A slicer's knife hub turns on two 6003 bearings (bore 17 mm), and this fixed part carries them on the cast base. Measured from the base's seat, a collar, both inner rings and a spacer stack up to 58 mm and must be clamped without play; below the seat lie 14 mm of metal for an M16 x 1.5 thread. The hub's 35 mm bore turns round the outer end, with a circlip of 30 mm bore reaching up to 59.5 mm. A still knife cover seats 74 mm up, centred by a 17 mm pilot 10 mm long, and an 8 mm tie rod pulls it on from behind through the middle. At the back a sliding sleeve of 12 mm bore takes over the wash water; its spring, 9.5 mm inside and 11.5 mm outside, pushes against the end of this part 32 mm below the seat. The knife pulls sideways with 50 N at 84 mm, the belt with 300 N at 14 mm. Build 1,500 a year.

The rod has to pass through and the stack has to be clamped, so the spindle is a hollow bolt, turned from stainless 303 for the wash water.

A 21 mm shoulder at 58 mm presses on the outer bearing's inner ring and passes through the circlip. Beyond it a 34 mm head gives the cover a broad seat and clears the turning hub by 0.5 mm. The 17.2 mm bore in the head centres the cover's pilot. The same bore is broached 10 mm deep for a 17 mm hexagon key, so tightening needs no room outside the head.

The 8.5 mm bore clears the rod. An 11.9 mm tail reaches 18 mm beyond the thread into the sleeve, so the two make one drain, and its end carries the sleeve's spring.

The weakest section is the thread relief, 13.8 mm outside and 8.5 mm inside. Even without help from the collar, 50 x 84 + 300 x 14 = 8,400 N mm over 221 mm³ gives 38 MPa. That is bending alone. Clamping with 5 kN, from about 15 N m on the key, adds 5,000 N over 93 mm², or 54 MPa. The 92 MPa in all stay under half of 303's yield of some 205 MPa.

The model, in FreeCAD:

```python
"""Spindle, along z with its nose up. The base's seat is at z = -84; z = 0 lies 84 mm above it, at the knife's edge."""

import math

import FreeCAD as App
import Part
from FreeCAD import Vector

POCKET_FLOOR = -84
HEAD_BACK = -98
BEARINGS = (-68, -36)
NOSE, TAIL, SPINDLE_BORE, KEY, KEY_BORE, PILOT_L = -10, -116, 8.5, 17, 17.2, 10  # the socket takes a 17 mm hexagon key, ISO 2936
EDGE = 0.8  # chamfer on the turned corners

# (diameter, z) outlines, from tail to nose
SPINDLE = [
    (11.3, TAIL), (11.9, TAIL + 0.3), (11.9, HEAD_BACK),
    (16 - 2 * EDGE, HEAD_BACK), (16, HEAD_BACK + EDGE), (16, POCKET_FLOOR + 1),
    (13.8, POCKET_FLOOR + 1), (13.8, POCKET_FLOOR + 4),
    (17, POCKET_FLOOR + 4), (17, BEARINGS[1] + 10),
    (21 - 2 * EDGE, BEARINGS[1] + 10), (21, BEARINGS[1] + 10 + EDGE), (21, BEARINGS[1] + 12.5),
    (34 - 2 * EDGE, BEARINGS[1] + 12.5), (34, BEARINGS[1] + 12.5 + EDGE),
    (34, NOSE - EDGE), (34 - 2 * EDGE, NOSE),
]
SPINDLE_INSIDE = [(SPINDLE_BORE, TAIL), (SPINDLE_BORE, NOSE - PILOT_L - 2), (KEY_BORE, NOSE - PILOT_L - 2), (KEY_BORE, NOSE)]

socket_r = (KEY + 0.1) / 2 / math.cos(math.radians(30))
corners = [
    Vector(socket_r * math.cos(math.radians(a)), socket_r * math.sin(math.radians(a)), NOSE - PILOT_L)
    for a in range(0, 360, 60)
]
socket = Part.Face(Part.makePolygon(corners + corners[:1])).extrude(Vector(0, 0, PILOT_L))

outline = [Vector(d / 2, 0, z) for d, z in SPINDLE + SPINDLE_INSIDE[::-1]]
profile = Part.Face(Part.makePolygon(outline + outline[:1]))
spindle = profile.revolve(Vector(0, 0, 0), Vector(0, 0, 1), 360).cut(socket)

result = spindle
Part.show(result)
```
